In a hand-operated three-jaw chuck, a disc with a spiral moves all jaws together. This is the disc. The chuck sits on a welding positioner, so the work must stay gripped when the user lets go.

Heights count from the table's face.

- It turns on a 99.9 mm hub, inside a 216 mm recess.
- A retaining ring, 120 mm across, carries it at 7 mm. The chuck's body closes the space at 19.7.
- Jaws: soles at 19.8, teeth down to 15.8. The teeth are 6.2 mm thick, 12.7 mm apart and curved on both sides. The three jaws are offset by a third of that pitch.
- Two flat levers, 6 mm thick, lie against its underside on opposite sides. Each has two M5 countersunk screws, 12 mm long and 12.7 apart.

Each jaw presses with about 0.7 kN. The jaws travel 67 mm, many times a day, with grease and some grinding dust. 300 a year.

The jaws' teeth ask for a spiral of 12.7 mm pitch. At its inner end, 55 mm from the centre, it climbs at atan(12.7 / (2 x pi x 55)) = 2.1 degrees, and less further out. Friction holds that easily, so the grip stays when the lever is released.

The disc is 8.5 mm thick, with a 100 mm bore and 214 mm outside. The spiral's thread stands 4 mm above it, up to 19.5, and clears the body by 0.2 mm. It is 6.1 mm wide, which leaves a 6.6 mm groove for the 6.2 mm teeth. A curved tooth touches it along an upright line, on average 2.15 mm above the groove's floor, and from there the load spreads at about 45 degrees to 4.3 mm of the root. At 0.7 kN on one tooth, the root sees about 700 x 2.15 / (4.3 x 6.1² / 6) = 56 MPa. Strength is no problem, but sliding wear is, so I mill it from 42CrMo4 and nitride it.

The levers' M5 threads lie in the middle of the groove, one turn apart, so they don't cut the thread. The screws end 2.5 mm below the groove's floor, clear of the teeth.

The model, in OpenSCAD:

```openscad
// Scroll.

$fn = 240;

eps = 0.01;

CHUCK_HUB = 100;
RING_T = 7;
SCROLL_D = 214;
SCROLL_FLOOR = 15.5;
SCROLL_TOP = 19.5;
SCROLL_PITCH = 12.7;
SPIRAL_R = 55;
SPIRAL_ARCS = 23;
SPIRAL_W = 6.1;

ARC_STEP = 1.5;  // degrees between points along the spiral
END_STEP = 7.5;  // and around its rounded ends

function polar(r, angle, centre = [0, 0]) = centre + r * [cos(angle), sin(angle)];

function reversed(points) = [for (i = [len(points) - 1 : -1 : 0]) points[i]];

// The radii at which a ray from the scroll's centre crosses the middle of its groove.
function grooves(angle) =
    [for (turn = [0 : 5]) SPIRAL_R + SCROLL_PITCH * ((angle - 30) / 360 + turn - 0.5)];

LEVERS = [[grooves(0)[3], 0], [grooves(180)[2], 180]];  // radius, angle
LEVER_HOLES = [0, SCROLL_PITCH];
LEVER_SCREWS = [for (lever = LEVERS, hole = LEVER_HOLES) polar(lever[0] + hole, lever[1])];

// The involute of a hexagon, in arcs of 60 degrees, shifted outward from the middle of the scroll's thread.
function spiral(shift) =
    let (step = SCROLL_PITCH / 6)
    [for (i = [0 : SPIRAL_ARCS - 1])
        for (a = [i == 0 ? 0 : ARC_STEP : ARC_STEP : 60])
            polar(SPIRAL_R + i * step + shift, 60 * i + a, polar(step, 60 * i + 120))];

// The points between the ends of a half circle.
function half_circle(r, start, centre) =
    [for (a = [END_STEP : END_STEP : 180 - END_STEP]) polar(r, start + a, centre)];

module ring(bore, outside, height) {
    difference() {
        cylinder(d = outside, h = height);
        translate([0, 0, -eps])
            cylinder(d = bore, h = height + 2 * eps);
    }
}

module spiral_thread(width = SPIRAL_W) {
    middle = spiral(0);
    polygon(concat(
        spiral(width / 2),
        half_circle(width / 2, 60 * SPIRAL_ARCS, middle[len(middle) - 1]),
        reversed(spiral(-width / 2)),
        half_circle(width / 2, 180, middle[0])
    ));
}

// Holes right through the scroll.
module holes(places, d) {
    for (place = places)
        translate([place[0], place[1], RING_T - 1])
            cylinder(d = d, h = SCROLL_TOP - RING_T + 2);
}

module scroll() {
    difference() {
        union() {
            translate([0, 0, RING_T])
                ring(CHUCK_HUB, SCROLL_D, SCROLL_FLOOR - RING_T);
            translate([0, 0, SCROLL_FLOOR - eps])
                linear_extrude(SCROLL_TOP - SCROLL_FLOOR + eps)
                    spiral_thread();
        }
        holes(LEVER_SCREWS, 5);
    }
}

scroll();
```
